This is the fixed half of a folding drone arm's hinge, and it carries 150 N of lift acting 374 mm outboard. From the face where the halves meet, with x outward on the arm's axis and z up: a 40 mm tube comes in from the body and ends at x -18, with M3 threads on four sides at x -66 and -38; the other half swings 134° on a vertical pin at (-9, -31), its 39.4 mm high knuckle running between two bushes 10.08 mm across, whose flanges seat at z ±24.25; an arm rest screws on at x -9, y 27, z ±13, into M3 brass heat-set inserts 6 mm long, made for 4 mm holes; and a locking sleeve with a 3° cone, 46.8 mm across at x 50 and wider inboard, squeezes this part onto the other half's 42.2 mm round nose. A 10 mm bundle of leads slides through in spray and dust; 4,000 a year.

The shape joins a socket, a fork and a half shell, which moulding gives cheaply at 4,000 a year. Glass-filled nylon has the stiffness and resists fertiliser.

The socket is 69 mm deep. At its middle the moment is 150 N x 0.426 m = 64 N m, so the peak pressure is 6 x 64,000 / (40 x 69²) = 2 MPa, which a 2.5 mm wall can pass on. It is moulded undersize and bored to 40.2 mm.

Two lugs hold the bushes. Their holes are reamed in line, since the pin would bind otherwise, and shallow pockets behind them leave a fan of ribs.

Beyond the face runs a half shell to x 50, moulded to the nose's 42.2 mm inside and coned 3° outside. The sleeve presses it on the nose, so bending passes there and not through the pin.

The block is cored to thin walls, with bosses left for the arm rest's screws. The 30 mm duct has a rounded mouth where the leads slide.

The model, in build123d:

```python
"""Inner hinge."""

import math
from build123d import *

DRAFT = 0.6  # least draft of the mouldings, degrees
SEAT_PLAY = 0.2  # a tube in its socket, on the diameter
CLEAR = {3: 3.4, 4: 4.5, 5: 5.5, 6: 6.6}  # clearance holes, ISO 273
INNER_D = 40
PIVOT = (-9, -31)
SOCKET_D, SOCKET_FROM = 45.2, -87
BLOCK_L, BLOCK_H, BLOCK_SIDES, BLOCK_WALL = 18, 49, (-23, 27), 3
CHEEK = 4.5
DUCT_D, DUCT_ROUND = 30, 2.2  # the cables' way through body and hinge
HINGE_SCREWS = (-66, -38)
TONGUE_L = 50
NOSE_D = 42.2
TONGUE_FLARE = 1.5
CONE_D = 46.8
CONE_ANGLE = 3
CONE_FROM = 14
BUSH_D = 10
BUSH_SEAT = 24.25
LUG_POCKETS, LUG_POCKET_ANGLE, LUG_POCKET_R, LUG_POCKET_DEPTH, LUG_RIM = (68, 90, 112), 13, (9, 22), 1.2, 2  # a fan of ribs behind each bush
REST_SCREWS = (13, -13)
DOWN = (0, 0, -1)


def tan(angle):
    return math.tan(math.radians(angle))


def polar(r, angle):
    return r * math.cos(math.radians(angle)), r * math.sin(math.radians(angle))


def cone(x):
    """Radius of the lock's cone, x along the arm from the hinge's face."""
    return CONE_D / 2 + (TONGUE_L - x) * tan(CONE_ANGLE)


def polygon(points, plane=Plane.XY, r=0):
    """A sketch through the points, its corners rounded by r."""
    if sum(a[0] * b[1] - b[0] * a[1] for a, b in zip(points, [*points[1:], points[0]])) < 0:
        points = points[::-1]
    with BuildSketch(plane) as sketch:
        Polygon(*points, align=None)
        if r:
            fillet(sketch.vertices(), r)
    return sketch.sketch


def rectangle(x0, x1, y0, y1, plane=Plane.XY, r=0):
    return polygon([(x0, y0), (x1, y0), (x1, y1), (x0, y1)], plane, r)


def level(z):
    return Plane.XY.offset(z)


def peg(at, way, d, length, draft=0):
    """A round feature from a point along a direction, which narrows by its draft."""
    plane = Plane(at, z_dir=way)
    return Solid.make_cone(d / 2, d / 2 - length * tan(draft), length, plane) if draft else Solid.make_cylinder(d / 2, length, plane)


def drill(holes):
    """Cuts holes (mouth, direction, diameter, depth) in the part that is being built."""
    add([peg(*hole) for hole in holes], mode=Mode.SUBTRACT)


def cored(hole):
    """The drafted core that leaves a little to cut in a tube's seat."""
    at, way, d, depth = hole
    return at, way, d - 0.2, depth, DRAFT


def lead_in(hole):
    at, way, d, _ = hole
    return at, way, d + 1.2, 1.6, 30


def tube_seat(hole, cut):
    """A blind seat as cut to size or as cored, with its lead-in."""
    return [hole if cut else cored(hole), lead_in(hole)]


def turn_x(profile, arc=360, start=0, mode=Mode.ADD):
    """Revolves (x, radius) points about x, from the angle start (0 is +y, 90 is +z)."""
    revolve(polygon(profile, Plane.XY.rotated((start, 0, 0))), Axis.X, arc, mode=mode)


HINGE_HOLES = [((x, *polar(SOCKET_D / 2, a)), (0, *polar(-1, a)), CLEAR[3], 4) for a in (0, 90, 180, 270) for x in HINGE_SCREWS]
HINGE_SEAT = ((SOCKET_FROM, 0, 0), (1, 0, 0), INNER_D + SEAT_PLAY, -BLOCK_L - SOCKET_FROM)
PIVOT_HOLE = ((*PIVOT, BLOCK_H / 2 + 1), DOWN, BUSH_D, BLOCK_H + 2)


def duct_mouth(x, way):
    """Rounds the edge that the loom slides over as the arm folds; the duct opens toward way."""
    r, start = DUCT_D / 2 - 0.3 + DUCT_ROUND, x - way * DUCT_ROUND
    with BuildSketch() as trumpet:
        add(rectangle(start, x + way * 0.1, 0, r))
        with Locations((start, r)):
            Circle(DUCT_ROUND, mode=Mode.SUBTRACT)
    revolve(trumpet.sketch, Axis.X, mode=Mode.SUBTRACT)


def lug_pockets(plane):
    """The fan of pockets behind a bush."""
    near, far = LUG_POCKET_R
    with BuildSketch(plane) as fan:
        with Locations(PIVOT):
            for angle in LUG_POCKETS:
                a, b = angle - LUG_POCKET_ANGLE / 2, angle + LUG_POCKET_ANGLE / 2
                Polygon(polar(near, a), polar(far, a), polar(far, b), polar(near, b), align=None)
            Rectangle(BLOCK_L - 2 * LUG_RIM, 2 * far, mode=Mode.INTERSECT)
        fillet(fan.vertices(), 0.6)
    return fan.sketch


drilled = True

top, middle = BLOCK_H / 2, -BLOCK_L / 2
gap, inner = top - CHEEK, BLOCK_L / 2 - BLOCK_WALL
with BuildPart() as pockets:  # they leave the cheeks, the cable duct, a web and the bosses for the rest
    for side in (1, -1):
        extrude(rectangle(middle - inner, middle + inner, -gap, gap, Plane.XZ.offset(-side * 1.2), 1), 30, dir=(0, side, 0), taper=-DRAFT)
    extrude(rectangle(-BLOCK_L, 0, -1.2, 1.2, Plane.XZ), 32, both=True, taper=DRAFT, mode=Mode.SUBTRACT)
    drill([((-BLOCK_L, 0, 0), (1, 0, 0), DUCT_D + 5, BLOCK_L)])
    add([peg((middle, 0, z), (0, 1, 0), 7.8, 32, DRAFT) for z in REST_SCREWS], mode=Mode.SUBTRACT)
with BuildPart() as hinge:
    for side, reach in ((1, BLOCK_SIDES[1]), (-1, BLOCK_L / 2 - PIVOT[1])):
        extrude(rectangle(-BLOCK_L, 0, -top, top, Plane.XZ, 1.5), reach, dir=(0, side, 0), taper=DRAFT)
    with BuildSketch(level(-top)):  # round ends of the two lugs
        with Locations(PIVOT):
            Rectangle(2 * BLOCK_L, BLOCK_L, align=(Align.CENTER, Align.MAX))
            Circle(BLOCK_L / 2, mode=Mode.SUBTRACT)
    extrude(amount=BLOCK_H, mode=Mode.SUBTRACT)
    fork = gap - (BLOCK_SIDES[0] + 1.2) * tan(DRAFT)
    extrude(rectangle(-BLOCK_L - 2, 2, -fork, fork, Plane.XZ.offset(-BLOCK_SIDES[0])), 20, taper=-DRAFT, mode=Mode.SUBTRACT)
    add(pockets.part, mode=Mode.SUBTRACT)
    turn_x([(SOCKET_FROM, 0), (SOCKET_FROM, SOCKET_D / 2 - 0.5), (SOCKET_FROM + 0.5, SOCKET_D / 2), (1 - BLOCK_L, SOCKET_D / 2), (1 - BLOCK_L, 0)])
    outside, inside = cone(CONE_FROM), NOSE_D / 2
    turn_x([(-2.6, inside), (-2.4, outside + TONGUE_FLARE), (0.6, outside + TONGUE_FLARE), (3 * TONGUE_FLARE, outside), (CONE_FROM, outside),
            (TONGUE_L - 1, cone(TONGUE_L - 1)), (TONGUE_L, cone(TONGUE_L) - 0.5), (TONGUE_L, inside)], 180, -90)
    for way in (1, -1):  # the button between the screws
        add(peg((sum(HINGE_SCREWS) / 2, 0, way * (SOCKET_D / 2 - 1.5)), (0, 0, way), 14, 2.6, 30))
    drill([*tube_seat(HINGE_SEAT, drilled), ((-BLOCK_L - 1, 0, 0), (1, 0, 0), DUCT_D, BLOCK_L + 1, DRAFT)])
    duct_mouth(0, 1)
    drill([((middle, BLOCK_SIDES[1], z), (0, -1, 0), 4, 13) for z in REST_SCREWS])
    for side in (1, -1):
        extrude(lug_pockets(level(side * (BUSH_SEAT - LUG_POCKET_DEPTH))), 2 * LUG_POCKET_DEPTH, dir=(0, 0, side), mode=Mode.SUBTRACT)
    if drilled:
        drill([*HINGE_HOLES, PIVOT_HOLE])

result = hinge.part
```
